A toy robot's left hand is a fixed, curled claw that a child can turn at the wrist. Datum: wrist axis and the forearm's end face; up is toward the elbow. Sizes in mm.

- Forearm: two halves close round the wrist, with an 8.15 bore from the datum to 3.1 up. A rubber pad, in a 4.4 wide recess in the bearing's top face, rubs the journal.
- Stops: ribs in the body-side half start 5.4 ahead of and behind the axis, with faces 1.5 from it. They must end the turn at ±90°, between 3.4 and 6.4 up.
- Hand guard: cemented on, 10.7 bore, below the datum. Inside, 13 down, it leaves 17.8 fore and aft, and 9.9 toward the body and 12.6 away from it. It is open toward the body. A notch in its bore, 3.4 wide and reaching 7.4 from the axis on the side away from the body, lets it slide on from above past the hand's stop lug.
- 67 N pull; 0.45 N m twist.
- No gripping; no sharp or thin points.
- 100,000 a year.

Since the hand grips nothing, fingers, thumb and wrist can be one piece. ABS is tough enough for the pull and takes the guard's cement.

The wrist is an 8 mm journal with a 10.2 mm flange above the bearing. Less the coring slot and the pad's recess, the pull bears on about 22 mm², or 3 MPa. A 3 mm wide lug sticks out to 7.1 mm beside the flange and meets the ribs at a quarter turn. The twist puts about 450 / 6.25 = 72 N on it. Below the datum a 10.6 mm collar seats the guard.

The palm is 16 mm deep and would sink if solid, so I core it from behind, leaving 1.6 mm at the front. A 3 mm slot also cores the journal. That opens its section, so the twist needs a test.

The mould parts fore and aft. Three 1 mm gaps, formed by a slide from the fingertips, divide the claw into four fingers, which reach 37 mm below the wrist. The thumb passes the guard's open side. The outer edges are bevelled, except the rear rim of the round knuckle at the fingers' root; that rim and the edges at the gaps are square, and must be free of flash. Behind, a 1 mm bevel would leave the rim round the palm's core only about 0.4 mm wide, which is too thin for a child's toy. The palm's rear bevel is therefore 0.4 mm, which leaves a rim of about 1 mm.

The model, in FreeCAD:

```python
"""Hand left."""

import math
import FreeCAD as App
import Part
from FreeCAD import Vector

WALL = 1.6
DRAFT = 0.7  # degrees on bosses, ribs and bores
WRIST_JOURNAL = 8
WRIST_FLANGE = 10.2
WRIST_BEARING = 3.2
WRIST_LUG, WRIST_LUG_HIGH = (7.1, 3), 3  # its reach and width
HAND_HALF = 8
PALM_REAR_BEVEL = 0.4  # leaves the rim round the palm's core about 1 mm wide
PALM = [(-6.2, -2, 1.6), (6.2, -2, 2), (10, -8, 6), (12.4, -15.5, 8), (10.6, -28.5, 2), (2, -28.5, 2), (1.8, -23, 6), (-0.5, -16, 6), (-8.3, -10.5, 2)]  # (x, z)
FINGERS = [(9, -26, 1.5), (7.4, -31, 3), (4.8, -35.2, 2), (-8.8, -36.8, 1.3), (-9.8, -33.4, 1.3), (-5.6, -30.6, 4), (1, -29.2, 1.6), (3, -26, 1)]
THUMB = [(-7.6, -8, 1.4), (-16, -16.3, 2.5), (-13.3, -22, 4), (-7.6, -28.6, 1.3), (-5.4, -26, 1.3), (-7.6, -22, 2), (-9, -17.3, 2), (-3, -11.5, 1.4)]
KNUCKLE = (3.2, -28.4)
FINGER_GAPS = (-4, 0, 4)
X, Y, Z = Vector(1, 0, 0), Vector(0, 1, 0), Vector(0, 0, 1)


def tan(angle):
    return math.tan(math.radians(angle))


def spot(axis, at, height):
    """A point given by its two other coordinates, in the order x, y, z, and its height along axis."""
    first, second = [v for v in (X, Y, Z) if not v.dot(axis)]
    return first * at[0] + second * at[1] + axis * height


def turned(axis, at, *steps):
    """A body of revolution through steps (height along axis, diameter)."""
    side = spot(axis, (1, 0), 0)
    points = [spot(axis, at, h) + side * (d / 2) for h, d in [(steps[0][0], 0), *steps, (steps[-1][0], 0)]]
    return Part.Face(Part.makePolygon(points + points[:1])).revolve(spot(axis, at, 0), axis, 360)


def post(axis, at, diameter, start, end):
    """A round post of that diameter."""
    return Part.makeCylinder(diameter / 2, end - start, spot(axis, at, start), axis)


def outline(axis, corners, height, grow=0.0):
    """A closed outline through corners (a, b) or (a, b, radius), moved outward by grow."""
    flat = [Vector(c[0], c[1], 0) for c in corners]
    turn = math.copysign(1, sum(p.cross(q).z for p, q in zip(flat, flat[1:] + flat[:1])))
    marks = []
    for k, corner in enumerate(corners):
        into = (flat[k] - flat[k - 1]).normalize()
        out = (flat[(k + 1) % len(flat)] - flat[k]).normalize()
        point = flat[k] + (into + out).cross(Z) * (turn * grow / (1 + into.dot(out)))
        if len(corner) > 2 and corner[2]:
            radius = max(corner[2] + grow * math.copysign(1, turn * into.cross(out).z), 0.1)
            half = into.getAngle(out) / 2
            back, inward = radius * math.tan(half), (out - into).normalize()
            marks.append([point - into * back, point + inward * (radius / math.cos(half) - radius), point + out * back])
        else:
            marks.append([point])
    marks = [[spot(axis, (p.x, p.y), height) for p in mark] for mark in marks]
    edges = []
    for mark, following in zip(marks, marks[1:] + marks[:1]):
        if len(mark) == 3:
            edges.append(Part.Arc(*mark).toShape())
        if (following[0] - mark[-1]).Length > 1e-6:
            edges.append(Part.LineSegment(mark[-1], following[0]).toShape())
    return Part.Wire(edges)


def slab(axis, corners, start, end, draft):
    """An outline extruded from start to end, widening by draft."""
    return Part.makeLoft([outline(axis, corners, start), outline(axis, corners, end, abs(end - start) * tan(draft))], True, True)


def oblong(a0, a1, b0, b1):
    return [(a0, b0), (a1, b0), (a1, b1), (a0, b1)]


def wedge(axis, pull, low, high, reach=25):
    """The room between two levels on axis, whose faces lean together each way from the seam."""
    fall, across = reach * tan(DRAFT), axis.cross(pull)
    corners = [(low, 0), (low + fall, reach), (high - fall, reach), (high, 0), (high - fall, -reach), (low + fall, -reach)]
    points = [axis * h + pull * v - across * 60 for h, v in corners]
    return Part.Face(Part.makePolygon(points + points[:1])).extrude(across * 120)


def flange(axis, pull, at, diameter, low, high):
    """A round flange that lies across the parting, with draft on both faces."""
    return post(axis, at, diameter, low - 1, high + 1).common(wedge(axis, pull, low, high))


def pillow(axis, corners, back, front, bevel=1.0, end_bevel=None):
    """An outline drafted both ways from the parting at 0, with bevelled edges; end_bevel is the one at front, if it differs."""
    end = bevel if end_bevel is None else end_bevel
    levels = [(back, bevel), (back + bevel, 0), (0, 0), (front - end, 0), (front, end)]
    levels = [level for k, level in enumerate(levels) if k == 2 or abs(level[0]) > 0.05]
    return Part.makeLoft([outline(axis, corners, h, -abs(h) * tan(1) - less) for h, less in levels], True, True)


WRIST_COLLAR = WRIST_FLANGE + 0.4


def hand_pockets():
    """Cored from behind."""
    palm = [(-4.6, -3.8), (5.2, -3.8), (8.3, -8.7), (10.5, -15.6), (9.1, -25), (3.6, -25), (3.5, -22.6), (0.9, -14.9), (-5.9, -9.9)]
    thumb = [(-9.2, -12.4), (-13.6, -16.7), (-11.2, -21.3), (-10.9, -16.6), (-7.6, -13.2)]
    return [slab(Y, palm, WALL - HAND_HALF, 12, DRAFT), slab(Y, oblong(-1.5, 1.5, -5, WRIST_BEARING + 0.4), -1.6, 12, DRAFT), slab(Y, thumb, WALL - HAND_HALF, 12, DRAFT)]


def finger_gaps():
    return [slab(Z, oblong(-12, 20, y - 0.5, y + 0.5), KNUCKLE[1] - 0.5, -60, DRAFT) for y in FINGER_GAPS]


def make_hand_left():
    """A curled claw, about the wrist."""
    reach, wide = WRIST_LUG
    top = WRIST_BEARING + 0.1
    hand = pillow(Y, PALM, -HAND_HALF, HAND_HALF, end_bevel=PALM_REAR_BEVEL)
    hand = hand.multiFuse([pillow(Y, FINGERS, 0.4 - HAND_HALF, HAND_HALF - 0.4, 0.7), pillow(Y, THUMB, 0.5 - HAND_HALF, 0.8, 0.8)]).removeSplitter()
    hand = hand.fuse(turned(Y, KNUCKLE, (-HAND_HALF - 1, 3.4), (-HAND_HALF - 0.2, 5.2), (0, 5.5), (HAND_HALF - 0.2, 5.2))).removeSplitter()
    hand = hand.multiFuse([flange(Z, Y, (0, 0), WRIST_COLLAR, -2.6, -0.05), post(Z, (0, 0), WRIST_JOURNAL, -1, top + 0.5), flange(Z, Y, (0, 0), WRIST_FLANGE, top, top + 1.5)]).removeSplitter()
    hand = hand.fuse(Part.makeBox(reach - 3, wide, WRIST_LUG_HIGH - 0.1, Vector(3, -wide / 2, top + 0.1))).removeSplitter()
    return hand.cut(hand_pockets() + finger_gaps()).removeSplitter()


result = make_hand_left()
Part.show(result)
```
